- The clear window of a small locker door, through which a customer sees the bowl. It also meets the locker's fixed stile when the door shuts.
- Datum: the middle of the door frame, an aluminium plate 262 × 158 × 8.
- The frame's window runs from −110 to 125 across and ±72 up. The hinge is on the left.
- The pane lies on the frame's back and is bonded to it. There are 3 mm between frame and stile, and the stile begins at 92 across.
- The hinge axis is 9 in from the frame's left edge and 4 in front of the frame's back; the locker's wall is 14 from it.
- Two M3 screws pass the frame at (−120, ±64).
- A plastic latch catch and a pull tab are bonded to it.
- Used by the public all day, wiped with mild cleaner. 240 a year.

The pane must be clear, take adhesive and be light on a small spring-shut door. Acrylic at 3 mm does this and weighs 0.14 kg; glass would weigh twice that and could break in a customer's hand. The 3 mm also fills the gap to the stile, so the pane itself is the door's stop and no buffer is needed.

It measures 256 × 156. It laps the frame's window by 16 at the hinge, where the two 3.4 screw holes sit, by 6 above and below, and by 5 at the free edge. At the hinge it stays 5 inside the frame's edge, so its back corner sweeps only 8 mm round the axis, well clear of the wall.

The laser cuts outline and holes and leaves smooth, clear edges. The corners have a 4 mm radius.

The part in CadQuery (millimetres):

```python
"""Locker pane."""

import cadquery as cq

LOCKER_DOOR = (262, 158, 8)
STILE_SCREWS = [(-120, side * 64) for side in (-1, 1)]
CLEAR = {3: 3.4, 4: 4.5, 5: 5.5, 6: 6.6, 8: 9, 10: 11}

long, high, _ = LOCKER_DOOR
x0, x1 = 5 - long / 2, long / 2 - 1
y0, y1 = 1 - high / 2, high / 2 - 1

result = (
    cq.Workplane("XY")
    .center((x0 + x1) / 2, (y0 + y1) / 2)
    .rect(x1 - x0, y1 - y0)
    .extrude(3)
    .edges("|Z")
    .fillet(4)
    .faces(">Z")
    .workplane(origin=(0, 0, 0))
    .pushPoints(STILE_SCREWS)
    .hole(CLEAR[3])
)
```
